Please design the far side of a toy car's body, 200,000 a year. Children drop it and lean on it.

Datum: x from mid wheelbase, height from the floor, "out" from the car's middle plane.

- Near side: meets yours at the middle. Its three 5.6 mm screw bosses end 18 mm short of the middle, at (-63.1, 64.9), (43, 77) and (59.5, 48.5). Tapping screws 2.6 × 8 enter from your side.
- Chassis: its top edge is at 42, stepping up to 59.5 behind x = -53. One such screw comes up through its 1.6 mm lip at x = 0, 37 out. A slot above the 3 mm rear axle, at (-43.5, 31), needs closing.
- Wheels: 62 mm, at x = ±43.5, height 31, inner faces 31 out.
- Roof: 38 mm wide, closing over a crown that peaks at 108.5. Its 2.5 × 44.4 pin lies at (-73.8, 64.8) and must be trapped. Its keel reaches 4.7 out. The push rod that swings it comes out through the tail at height 87 and reaches 4.5 out.
- Window: 1.6 mm clear ABS, 88 mm long, cemented from outside over gears reaching 29 out.

Include a wing mirror. Stay within 50 out.

This shell has to survive drops and take cement, so it is ABS, injection moulded with a 1.8 mm skin. The tool opens sideways. The flat side leans in by 7.5 degrees, and the tubes and the pin's hole run along the pull. The hole for the chassis's screw runs upward, across the pull, so the tool needs a small slide there that draws out downward.

The near bosses stop 18 mm short of the middle, so three tubes reach across to them. Each ends in a 1.5 mm deep socket of 6.2 mm that centres the 5.6 mm boss. The screw heads sit at the bottom of 5.6 mm holes, on 1.6 mm of plastic.

The window lies on a ledge 1.3 mm wide all round, in a recess 1.65 mm deep, so a push from outside loads the ledge and not only the cement. The roof pin's hole is 2.6 mm across and blind, which traps the pin without a press fit.

The wheel arches are 33 mm in radius at their floor, 2 mm more than the wheel, and flare outward by 13 degrees. A tongue closes the chassis's slot and ends 0.3 mm above the rear axle, to back it when a child leans on the car.

The model, in CadQuery:

```python
"""Body far. Built with y as the height and z as the way out, then mirrored, so the finished part lies at minus z."""

from math import atan2, cos, degrees, dist, radians, sin, tan
import cadquery as cq


def polar(origin, radius, angle):
    return origin[0] + radius * cos(radians(angle)), origin[1] + radius * sin(radians(angle))


def bearing(a, b):
    return degrees(atan2(b[1] - a[1], b[0] - a[0]))


WALL, SKIN, DRAFT, PLAY = 1.6, 1.8, 0.6, 0.3
SCREW_L = 8
PILOT = 2.05
HEAD_ROOM = 5.6
BOSS = 5.6
SOCKET, SOCKET_HOLE = BOSS + 0.6, 3.2  # where two shells are screwed together
AXLE_D = 3
WHEEL_R, WHEELBASE = 31, 87
REAR, FRONT = (-WHEELBASE / 2, WHEEL_R), (WHEELBASE / 2, WHEEL_R)
HINGE, HINGE_D, HINGE_L = (-73.8, 64.8), 2.5, 44.4
ARCH = [((-70.5, 50), (-65.5, 52)), ((-70.5, 64), (-65.5, 64)), ((-68, 79), (-63.3, 78)), ((-58.5, 93), (-56, 90.8)),
        ((-39, 104.5), (-38, 101.5)), ((-13.5, 108.5), (-14, 105.2)), ((15, 103.5), (13.5, 100)), ((38, 92), (34, 87.5)),
        ((54, 74.5), (47.5, 71.5)), ((64.5, 56), (57, 55)), ((70, 42), (62, 43)), ((72.5, 32), (64, 35))]
SHOULDER = [(0, 0), (0.3, 0.09), (0.6, 0.23), (0.85, 0.54), (1, 1)]  # shares of the way out to the flat, and in from the outline
SEAM, TAIL_SEAM = 42, 59.5
BODY_HALF, TUMBLEHOME = 41.6, 7.5  # the width and the lean of the sides
STEP = [(-53, TAIL_SEAM), (-50, SEAM)]
WELL, WELL_R, WELL_FLARE = 29.7, 33, 13
WINDOW = [(-59.6, 76.6, 2.5), (-59, 87.5, 11), (-43.5, 99.3, 40), (-15, 105, 75), (13, 100, 50), (28.3, 91, 13), (28.3, 77.5, 15), (18, 64.7, 6)]
PANE_T, LEDGE = 1.6, 1.3  # the window lies on a ledge all round
BODY_SCREWS, BODY_JOINT = [(-63.1, 64.9), (43, 77), (59.5, 48.5)], 18
TUBE_D, SILL_SCREW = 8, 37
LUG_IN, NOTCH_TOP = 19.4, 70


def outline(*corners):
    """A sketch through corners (x, y, radius)."""
    points = [c[:2] for c in corners]
    sketch = cq.Sketch().polygon(points + points[:1])
    for x, y, radius in corners:
        if radius:
            sketch = sketch.reset().vertices(cq.selectors.NearestToPointSelector((x, y, 0))).fillet(radius)
    return sketch.reset()


def rect(x0, y0, x1, y1):
    return [(x0, y0), (x1, y0), (x1, y1), (x0, y1)]


def shifted(corners, amount):
    """The corners of a polygon with every side moved to its left: inward if they run counterclockwise."""
    moved = []
    for a, b, c in zip(corners[-1:] + corners[:-1], corners, corners[1:] + corners[:1]):
        before, after = bearing(a, b), bearing(b, c)
        moved.append(polar(b, amount / cos(radians(after - before) / 2), (before + after) / 2 + 90))
    return moved


def pad(points, z0, z1, draft=DRAFT):
    """A flat-sided prism on a counterclockwise polygon from z0 to z1, narrowing by the draft."""
    root = [cq.Vector(x, y, z0) for x, y in points]
    tip = [cq.Vector(x, y, z1) for x, y in shifted(points, abs(z1 - z0) * tan(radians(draft)))]
    sides = [[root[k - 1], root[k], tip[k], tip[k - 1]] for k in range(len(points))]
    faces = [cq.Face.makeFromWires(cq.Wire.makePolygon(ring, close=True)) for ring in [root, tip, *sides]]
    return cq.Workplane(obj=cq.Solid.makeSolid(cq.Shell.makeShell(faces)))


def round_pad(at, d, z0, z1, draft=DRAFT):
    """A cone from z0, where it is d across, to z1, narrowing by the draft."""
    height = abs(z1 - z0)
    return cq.Workplane(obj=cq.Solid.makeCone(
        d / 2, d / 2 - height * tan(radians(draft)), height, cq.Vector(at[0], at[1], z0), cq.Vector(0, 0, z1 - z0)))


def post(at, d, root, tip):
    """A drafted boss, d across at its tip."""
    return round_pad(at, d + 2 * abs(tip - root) * tan(radians(DRAFT)), root, tip)


def bore(at, d, z0, z1):
    return cq.Workplane("XY", origin=(at[0], at[1], z0)).circle(d / 2).extrude(z1 - z0)


def side_plane():
    """The leaning flat of the body's side."""
    return cq.Plane(origin=(0, SEAM, BODY_HALF), xDir=(1, 0, 0), normal=(0, sin(radians(TUMBLEHOME)), cos(radians(TUMBLEHOME))))


def hull(depth):
    """Half of the body as a solid, so deep under its skin."""
    last, sections = len(ARCH) - 1, []
    steps = [sum(dist(a[0], b[0]) for a, b in zip(ARCH[:k], ARCH[1:])) for k in range(last + 1)]
    for out, inward in SHOULDER:
        points = []
        for k, (crown, flat) in enumerate(ARCH):
            way = bearing(ARCH[max(k - 1, 0)][0], ARCH[min(k + 1, last)][0]) - 90
            x, z = polar([a + (b - a) * inward for a, b in zip(crown, flat)], depth * (1 - 0.5 * out**8), way)
            points.append(cq.Vector(x, z, out * (BODY_HALF - (z - SEAM) * tan(radians(TUMBLEHOME)) - depth / cos(radians(TUMBLEHOME)))))
        keel = cq.Vector(-40, 20 + 5 * inward, out * (BODY_HALF - (20 + 5 * inward - SEAM) * tan(radians(TUMBLEHOME)) - depth / cos(radians(TUMBLEHOME))))
        sections.append(cq.Wire.assembleEdges([
            cq.Edge.makeSpline(points, parameters=steps), cq.Edge.makeLine(points[-1], keel), cq.Edge.makeLine(keel, points[0])]))
    solid = cq.Workplane(obj=cq.Solid.makeLoft(sections))
    return solid if depth else solid.faces(">Z").edges(cq.selectors.LengthNthSelector(-1)).fillet(1.4)


def wheel_wells(depth):
    d = 2 * (WELL_R + depth + (20 + 0.8 * depth) * tan(radians(WELL_FLARE)))
    rear, front = [round_pad(at, d, WELL + 20, WELL - depth, WELL_FLARE) for at in (REAR, FRONT)]
    return rear.union(front)


def mirror_pod(depth):
    """The wing mirror as a solid, so deep under its skin."""
    base = outline((27.5, 62, 1), (45.5, 66.3, 0.6), (35, 73, 6), (29.3, 73, 1.5))
    tip = outline((30, 66.3, 0.6), (37, 67.5, 0.4), (34, 69.4, 2), (30.3, 69.4, 0.7))
    if depth:
        base, tip = outline((30, 66, 0), (39.5, 68, 0), (34.5, 71.3, 0), (30.8, 71.3, 0)), outline((31.5, 67.3, 0), (35.5, 67.9, 0), (33.6, 68.9, 0), (31.7, 68.9, 0))
    return (
        cq.Workplane("XY", origin=(0, 0, 37 - depth))
        .placeSketch(base, tip.moved(cq.Location(cq.Vector(0, 0, 9 - 0.5 * depth))))
        .loft()
    )


def below_seam():
    points = [(-90, 0), (90, 0), (90, SEAM), STEP[1], STEP[0], (-90, TAIL_SEAM)]
    return cq.Workplane("XY").polyline(points).close().extrude(50)


def axle_cap():
    """A tongue that shuts the chassis's slot and backs the rear axle when a child leans on the car"""
    low = WHEEL_R + AXLE_D / 2 + PLAY
    points = [(REAR[0] - 1.6, low), (REAR[0] + 1.6, low), (REAR[0] + 2.1, SEAM), (REAR[0] - 2.1, SEAM)]
    return cq.Workplane("XY").polyline(points).close().extrude(50)


def window_slab(margin, depth):
    """The window's outline, wider by the margin, from outside to so deep under the side."""
    corners = [(x, y, corner[2] + margin) for (x, y), corner in zip(shifted(WINDOW, margin), WINDOW)]
    outside = cq.Workplane(side_plane()).workplane(offset=-depth).rect(300, 300).extrude(50)
    return cq.Workplane("XY", origin=(0, 0, 25)).placeSketch(outline(*corners)).extrude(20).intersect(outside)


def hinge_lug():
    """A half-round boss under a rounded cap."""
    profile = outline((0, TAIL_SEAM, 0), (-4.1, TAIL_SEAM + 0.1, 0.8), (-4.1, 65.4, 0), (-5.8, 65.4, 1.6), (-5.8, 69.5, 1.8), (0, 69.6, 0))
    return cq.Workplane("XY", origin=(HINGE[0], 0, LUG_IN)).placeSketch(profile).revolve(180, (0, 0, 0), (0, 1, 0))


def body_half():
    """The far side, open toward z = 0. The screws go in from this side, through tubes that reach across."""
    joint = -BODY_JOINT
    room = (
        hull(SKIN)
        .cut(wheel_wells(SKIN))
        .cut(pad(rect(-BOSS / 2, SEAM + 3 - 5.5, BOSS / 2, SEAM + 3 + 5.5), BODY_HALF, SILL_SCREW - BOSS / 2))
        .cut(window_slab(1.5, 2 * PANE_T))
    )
    for at in BODY_SCREWS:
        room = room.cut(post(at, TUBE_D, BODY_HALF, joint))

    body = (
        hull(0)
        .union(mirror_pod(0))
        .union(hinge_lug())
        .union(pad(rect(HINGE[0], TAIL_SEAM, -66, 69.3), LUG_IN, LUG_IN + 3, 1))
        .cut(room)
        .cut(mirror_pod(SKIN))
        .cut(wheel_wells(0))
        .cut(below_seam().cut(axle_cap()))
        .cut(window_slab(0, PANE_T + 0.05))
        .cut(window_slab(-LEDGE, 2 * PANE_T + 0.1))
    )

    # Openings along the joint for the roof's hinge, the push rod and the roof's keel.
    body = body.cut(pad([(-85, 55), (-67.5, 55), (-67.5, 67), (-66, NOTCH_TOP + 0.2), (-85, NOTCH_TOP + 0.2)], 0, LUG_IN))
    body = body.cut(pad([(-76, 69.6), (-66.5, 69.6), (-44, 96), (-27, 103), (-27, 112), (-76, 112)], 0, 4.9))

    body = body.cut(bore(HINGE, HINGE_D + 0.1, LUG_IN, HINGE_L / 2 + PLAY))  # the roof's pin is shut in between the two lugs
    body = body.cut(cq.Workplane("ZX", origin=(0, SEAM, SILL_SCREW)).circle(PILOT / 2).extrude(SCREW_L - 0.5))
    for at in BODY_SCREWS:
        body = (
            body.union(round_pad(at, TUBE_D + 2 * BODY_JOINT * tan(radians(DRAFT)), 0, joint - 1.5))
            .cut(bore(at, SOCKET, joint, joint - 1.5))
            .cut(bore(at, SOCKET_HOLE, joint, 0))
            .cut(post(at, HEAD_ROOM, BODY_HALF, joint + WALL))
        )
    return body


result = body_half().mirror("XY")
```
